- Upright tool board at the back of a cart's tray; the push handles are fixed to its rear.
- Datum: x from the centre, y forward from the board's rear face, z up from the tray's underside.
- Tray: inside walls at x ±242.3, floor top at z 1.5, 1.5 mm inside radius where the walls rise from it, rear wall behind y 0. M6 screws through its side walls at y 12 and 42, z 26. Three open 7 mm holes in its rear wall at x 0 and ±222, z 26.
- Handles: M6 screws from behind at x ±225, z 66 and 284, each with a 3 mm locating pin 12 mm nearer the handle's middle. The handles' feet are 30 mm wide.
- Sander holders inside both edges: M6 nuts in the holders at y 12 and 42, z 366; 25 N each.
- Tool hooks: 10 mm square holes at 38 mm centres, at least 80.
- A hand pushes one handle forward with 100 N.
- Top no higher than z 536. Paint on both parts. 2,000 a year.

The push governs. At the upper handle screw it acts 258 mm above the tray's screws: 25,800 N mm. Flat 1 mm sheet, 484 mm wide, would reach 320 MPa. I fold both edges forward by 52 mm, and one such flange alone, even through its nut holes, brings it down to about 95 MPa, so 1 mm DC01 will do. The flanges also give the sander holders a place and take the tray's screws as a pair 30 mm apart, which resists tilting.

Eleven columns by nine rows give 99 holes, and the columns end short of the handles' feet. The board is 484 mm wide, 0.3 mm clear of the tray on each side for paint and bend error. An 18 mm top flange stiffens the upper edge; the side flanges slope back to meet it.

A turret punch makes the repeated holes with one square tool. Then come folding, pressed-in nuts for the tray and handle screws, and powder with the threads plugged.

CAD program (CadQuery, mm):

```python
"""Pegboard. Rear face at y = 0; z = 0 is the tray's underside."""

import cadquery as cq

T = 1  # panels
T_TRAY = 1.5  # tray
CORNER_GAP = 0.3  # between the pegboard's flanges
RELIEF = 0.8  # how far the pegboard's corner relief runs past the bend, in thicknesses
SCREW_HOLE = 7
NUT_HOLE = 8.7  # for an M6 self-clinching nut
WIDTH = 484  # over the side flanges
HALF = WIDTH / 2
TRAY_Z = 764
TRAY_SCREW_Z = 26
SPARE_PITCH = 222  # three open holes through the tray's rear wall
BOARD_TOP, BOARD_FLANGE, BOARD_CAP, BOARD_CHAMFER = 1170, 52, 18, 30
BOARD_SCREWS = (12, 42)
PEG, PEG_PITCH, PEG_COLUMNS, PEG_ROWS, PEG_TOP = 10, 38, 11, 9, 1130  # tool-wall pattern, 10 square at 38
GRIP_X, GRIP_Z = 225, (830, 1048)
PIN_Y = 12
PIN_HOLE = 3.4
SIDES = (-1, 1)


def block(width, depth, height, y, z):
    """A box centred on x, with its low sides at y and z."""
    return cq.Workplane("XY", origin=(0, y, z)).box(width, depth, height, centered=(True, False, False))


bottom, top, peg_top = 2 * T_TRAY, BOARD_TOP - TRAY_Z, PEG_TOP - TRAY_Z
root, knee = (2 + RELIEF) * T, top - 2 * T

# rear panel with its side bends
panel = block(WIDTH, 4 * T, knee - bottom, 0, bottom).edges("|Z and <Y").fillet(2 * T)
panel = panel.cut(block(WIDTH - 2 * T, 3 * T, knee - bottom, T, bottom).edges("|Z and <Y").fillet(T))

# top bend
bend = block(WIDTH - 4 * T, 4 * T, 4 * T, 0, top - 4 * T).edges("|X and <Y and >Z").fillet(2 * T)
bend = bend.cut(block(WIDTH - 4 * T, 3 * T, 3 * T, T, top - 4 * T).edges("|X and <Y and >Z").fillet(T))

# side flanges
side = (
    cq.Workplane("YZ", origin=(HALF - T, 0, 0))
    .polyline([(root, bottom), (BOARD_FLANGE, bottom), (BOARD_FLANGE, top - BOARD_CHAMFER), (BOARD_CAP, top), (root, top)])
    .close()
    .extrude(T)
)

# top flange
cap = block(WIDTH - 2 * (T + CORNER_GAP), BOARD_CAP - root, T, root, top - T)

board = panel.union(bend).union(side).union(side.mirror("YZ")).union(cap)

# holes in the rear panel
pegs = (
    cq.Workplane("XZ", origin=(0, 0, peg_top - PEG_PITCH * (PEG_ROWS - 1) / 2))
    .rarray(PEG_PITCH, PEG_PITCH, PEG_COLUMNS, PEG_ROWS)
    .rect(PEG, PEG)
    .extrude(-T)
)
spares = (
    cq.Workplane("XZ")
    .pushPoints([(i * SPARE_PITCH, TRAY_SCREW_Z) for i in (-1, 0, 1)])
    .circle(SCREW_HOLE / 2)
    .extrude(-T)
)
grips = (
    cq.Workplane("XZ")
    .pushPoints([(s * GRIP_X, z - TRAY_Z) for s in SIDES for z in GRIP_Z])
    .circle(NUT_HOLE / 2)
    .extrude(-T)
)
pins = (
    cq.Workplane("XZ")
    .pushPoints([(s * GRIP_X, z - TRAY_Z) for s in SIDES for z in (GRIP_Z[0] + PIN_Y, GRIP_Z[1] - PIN_Y)])
    .circle(PIN_HOLE / 2)
    .extrude(-T)
)
board = board.cut(pegs).cut(spares).cut(grips).cut(pins)

# holes through both side flanges
for z, diameter in ((TRAY_SCREW_Z, NUT_HOLE), (peg_top, SCREW_HOLE)):
    board = board.cut(
        cq.Workplane("YZ")
        .pushPoints([(y, z) for y in BOARD_SCREWS])
        .circle(diameter / 2)
        .extrude(HALF + T, both=True)
    )

result = board
```
